Design the right-hand trim panel that covers the shoulder of a pool robot beside its lid. It carries no working load, but is handled wet, stands in the sun and floods under water.

Datum: x from the front fixing hole toward the rear, y from the robot's centreline, z from the deck's top.

- Deck, 2.5 mm thick: 3.3 mm holes at x 0, 48 and 156, y 102, reached from below.
- Shell's shoulder: falls from about y 112, z 0 to y 138, at z −30 beside the front hole and z −39 beside the rear one.
- Lid: edge at y 92. A rail at y 97 stands up to z 12, from x −36 to 175.
- Handle: ends on a line from x −68, z −30 to x −36, z 16. A bearing cap beside the lid reaches x −36 and y 101.
- End piece: its tongue lies 2.75 mm under your outer face, 12 mm or more deep along your rear edge, which runs from x 193 at the top to x 214 at the foot.

Stay inside y 155 and z 26. The customer wants a louvred look. 20,000 a year.

Sun and pool water point to ASA, and the curved, slotted face to injection moulding. The mould opens sideways, so the slots need no slides; only the three screw bosses, which point down, need one.

The panel is a shell 2.7 mm thick, about 278 mm long, with a crease between its side and its top. It clears the shoulder by 0.2 mm and reaches over the rail to y 93, 1 mm from the lid. A plain underside would clear the top of the rail's rear end by less than 0.1 mm, which moulding scatter uses up. So it is sunk 0.5 mm there, from x 160 to 178 and y 93 to 100, which leaves 2.2 mm of wall. The front inner corner is cut away for the bearing cap. The rear is left open, so that the end piece's tongue can slide under the edge.

Bosses stand on the deck at the three holes. Their 2.3 mm pilots take 2.9 mm screws from below, and no screw shows. The front two pilots are 13 mm deep. Over the rear one, where the top is lowest, that would leave only 0.5 mm of skin. So it is 10.5 mm deep, which keeps the full 2.7 mm; a 9.5 mm screw reaches only 7 mm into it.

For the louvred look there are 33 slots at 6 mm pitch, leaning 26°. The last two are blind, because the tongue lies behind them. A field up to 1.2 mm deep is sunk into the front two thirds.

CAD program (CadQuery, mm):

```python
"""Right panel, drawn as the left one, toward -y, and mirrored. The brief's datum, the front hole at the deck's top, is at x = -96, z = 218 here."""

import cadquery as cq
from math import copysign, cos, pi, radians, sin, tan

HEAVY = 3
PILOT_29 = 2.3
BOSS_29 = 6
SEAM, DECK, WIDEST_X = 117, 218, -30
SHELL_ROWS = [
    (SEAM, 0, -208, 188, 145, 6, 3.6, 1, 0),
    (147, -0.03, -206, 187.4, 143.8, 6, 3.6, 1, 0),
    (177, -0.062, -201.8, 186.5, 141, 6, 3.6, 1, 0.1),
    (180, -0.062, -200.9, 185.9, 140.3, 6, 3.6, 0.95, 0.3),
    (182.5, -0.062, -199.2, 184.6, 138.8, 6, 3.6, 0.8, 0.6),
    (DECK, 0, -177, 153, 112, 6, 4.2, 0.5, 1),
]
CAP_HALF = 101
PANEL_ROWS = [
    (-166, 134, 192.5, 118.5, 233, 238.4),
    (-120, 140.2, 190, 124.5, 231.5, 238),
    (-60, 140.4, 187, 127.5, 228.5, 237.5),
    (0, 139.8, 184, 128, 225.5, 237),
    (60, 137.6, 181.5, 125.5, 221.5, 236),
    (126, 126.4, 178.5, 116, 217, 235),
]
PANEL_WALL, PANEL_IN, PANEL_NOTCH = 2.7, 93, -128  # the notch clears the cap of the lid's bearing
PANEL_FRONT = [(-163.5, 188), (-131.5, 234), (-110, 241)]
PANEL_REAR = [(97, 241), (99.5, 219), (119.5, 175)]
FACET_ROWS = [  # across the sunk facet: x and z of its lower and upper edge, the widths of their bevels, and its depth
    (-151, 196.5, -130, 229, 4, 4, -0.1),
    (-145.5, 197.2, -124.5, 229, 4, 4, 1.2),
    (-100, 202, -85, 227.3, 2.8, 4, 1.2),
    (-55, 207.5, -45, 225.3, 1.6, 3.5, 1),
    (-15, 213, -10, 223.5, 1.2, 2.5, 0.6),
    (28, 218.5, 30, 221.5, 0.8, 0.8, -0.1),
]
SLOTS, SLOT_PITCH, SLOT_W, SLOT_LEAN, SLOT_X = 33, 6, 2.7, 26, -82.5
SLOT_FIELD, FIELD_DEPTH, BLIND_SLOTS = [(-88, 190.4), (112.5, 182.2), (96, 216.8), (-88, 196.6)], 0.6, 2
SLOT_FOOT, SLOT_HEAD = (191, 183), (195, 215)  # z of the first and last
PANEL_SCREWS = [(x, -102) for x in (-96, -48, 60)]  # up through the deck


def span(x0, x1, y0, y1):
    return [(x0, y0), (x1, y0), (x1, y1), (x0, y1)]


def outline(points, grow=0):
    """The corners of a closed polygon, moved outward by grow."""
    ps = [cq.Vector(*p) for p in points]
    sense = copysign(1, sum(a.cross(b).z for a, b in zip(ps, ps[1:] + ps[:1])))
    corners = []
    for a, b, c in zip(ps[-1:] + ps, ps, ps[1:] + ps[:1]):
        u, v = (b - a).normalized(), (c - b).normalized()
        out = cq.Vector(u.y + v.y, -u.x - v.x, 0) * sense
        corners.append(b + out * (grow / (1 + u.dot(v))))
    return corners


def prism(points, z0, z1, draft=1, grow=0, on="XZ"):
    """The outline at z0, narrowing toward z1 by its draft."""
    return (
        cq.Workplane(on)
        .workplane(offset=z0)
        .polyline(outline(points, grow))
        .close()
        .workplane(offset=z1 - z0)
        .polyline(outline(points, grow - abs(z1 - z0) * tan(radians(draft))))
        .close()
        .loft(ruled=True)
    )


def post(d, z0, z1, draft=0.75, at=(0, 0)):
    """A round pin, d across at z0, narrowing toward z1 by its draft."""
    h = z1 - z0
    return cq.Solid.makeCone(d / 2, d / 2 - h * tan(radians(draft)), h, cq.Vector(*at, z0))


def boss(d, tip, root, at=(0, 0)):
    return post(d, tip, root, -0.75, at)


def pilot(d, mouth, floor, at=(0, 0)):
    """A cored hole, d across at its mouth."""
    return post(d, mouth, floor, 0.6, at)


def plan(row, wall, widest):
    """One plan section of a sculpted body."""
    z, tilt, front, rear, half, n_front, n_rear, inward, down = row
    edges, inset = [], wall * inward
    for side in (1, -1):
        points = []
        for k in range(29):
            c, s = side * cos(pi * k / 28), side * sin(pi * k / 28)
            n, reach = (n_rear, rear - inset - widest) if c > 0 else (n_front, widest - front - inset)
            r = (abs(c) ** n + abs(s) ** n) ** (-1 / n)
            x = widest + reach * r * c
            points.append(cq.Vector(x, (half - inset) * r * s, z + tilt * x - wall * down))
        ends = [cq.Vector(0, way * side * (half - inset) * pi / 28, 0) for way in (1, -1)]
        edges.append(cq.Edge.makeSpline(points, tangents=ends, parameters=list(range(29)), scale=False))
    return cq.Wire.assembleEdges(edges)


def skin(rows, wall, creases, widest=WIDEST_X):
    """A body lofted through its rows, smooth between the creases; with a wall, the room inside."""
    wires = [plan(row, wall, widest) for row in rows]
    ends = [0, *creases, len(rows) - 1]
    faces = [cq.Face.makeFromWires(wires[0]), cq.Face.makeFromWires(wires[-1])]
    for a, b in zip(ends, ends[1:]):
        loft = cq.Solid.makeLoft(wires[a:b + 1], b - a == 1)
        faces += [face for face in loft.Faces() if face.geomType() != "PLANE"]
    return cq.Solid.makeSolid(cq.Shell.makeShell(faces))


def moved_row(row, by):
    """A row carried on past an open rim."""
    return (row[0] + by, *row[1:])


def shell_skin(wall=0):
    return skin([moved_row(SHELL_ROWS[0], -bool(wall)), *SHELL_ROWS[1:]], wall, (2, 4))


def panel_body(wall=0):
    """The left panel's solid form, open toward the lid."""
    sections = []
    for x, y0, z0, y1, z1, top in PANEL_ROWS:
        lean, fall, reach = (y0 - y1) / (z1 - z0), (top - z1) / (y1 - PANEL_IN), 4 * bool(wall)
        points = [
            (y0 + lean * reach - 1.06 * wall, z0 - reach),
            (y1 - 0.8 * wall, z1 - 0.8 * wall),
            (PANEL_IN - reach, top + fall * reach - 1.1 * wall),
            (PANEL_IN - reach, z0 - reach + 1),
        ]
        sections.append(cq.Wire.makePolygon([cq.Vector(x, -y, z) for y, z in points], close=True))
    return cq.Workplane(obj=cq.Solid.makeLoft(sections))


def panel_slot(k):
    """Corners (x, z) of one slot."""
    foot, head = (a + (b - a) * k / (SLOTS - 1) for a, b in (SLOT_FOOT, SLOT_HEAD))
    x, back = SLOT_X + k * SLOT_PITCH, (head - foot) * tan(radians(SLOT_LEAN))
    return [(x - SLOT_W / 2, foot), (x + SLOT_W / 2, foot), (x - back + SLOT_W / 2, head), (x - back - SLOT_W / 2, head)]


def on_panel(x, z, depth):
    """The point so deep under the left panel's face."""
    line = cq.Edge.makeLine(cq.Vector(x, -200, z), cq.Vector(x, 0, z)).intersect(panel_body().val())
    return cq.Vector(x, min(v.Center().y for v in line.Vertices()) + depth, z)


def facet():
    """The sunk field in the panel's front two thirds, bevelled all round and fading out behind."""
    sections = []
    for x0, z0, x1, z1, lower, upper, depth in FACET_ROWS:
        lean = (x1 - x0) / (z1 - z0)
        low, high = on_panel(x0, z0, -0.2), on_panel(x1, z1, -0.2)
        floor = [on_panel(x0 + lower * lean, z0 + lower, depth), on_panel(x1 - upper * lean, z1 - upper, depth)]
        out = cq.Vector(0, -3, 0)
        sections.append(cq.Wire.makePolygon([low, *floor, high, high + out, low + out], close=True))
    return cq.Workplane(obj=cq.Solid.makeLoft(sections[:2], True)).union(cq.Workplane(obj=cq.Solid.makeLoft(sections[1:])))


def panel_ends(front=0, rear=0):
    """The panel's side view with draft; front and rear move its ends back."""
    corners = [(x + front, z) for x, z in PANEL_FRONT] + [(x + rear, z) for x, z in PANEL_REAR]
    corners.append((PANEL_FRONT[0][0] + front, PANEL_REAR[-1][1] - 6 * bool(rear)))
    return prism(corners, PANEL_IN - 5, 145, 0.6)


def make_left_panel():
    field = cq.Workplane("XZ").workplane(offset=105).polyline(SLOT_FIELD).close().extrude(45)
    slots = [prism(panel_slot(k), 142, 112, 0.5, grow=0.1) for k in range(SLOTS)]
    blind = [slot.cut(panel_body(PANEL_WALL / 2)) for slot in slots[-BLIND_SLOTS:]]
    slots = slots[:-BLIND_SLOTS] + blind

    panel = (
        panel_body()
        .intersect(panel_ends())
        .cut(panel_body(PANEL_WALL).intersect(panel_ends(HEAVY, 6)))
        .cut(panel_body(PANEL_WALL - 0.5).intersect(prism(span(64, 82, DECK, 240), PANEL_IN - 5, 100, 0.6)))  # room over the rail's rear end
        .cut(prism(span(170, 250, -200, PANEL_NOTCH), -85, -CAP_HALF - 1, 0.6, on="ZX"))
        .cut(facet())
        .cut(field.cut(panel_body(FIELD_DEPTH)))
        .cut(cq.Compound.makeCompound([slot.val() for slot in slots]))
        .cut(shell_skin(-0.2))
    )
    for at in PANEL_SCREWS:
        panel = panel.union(panel_body(PANEL_WALL / 1.6).intersect(boss(BOSS_29, DECK, 240, at)))
    for at, depth in zip(PANEL_SCREWS, (13, 13, 10.5)):  # the top is lowest over the rear one
        panel = panel.cut(pilot(PILOT_29, DECK, DECK + depth, at))
    return panel


result = make_left_panel().mirror("XZ")
```
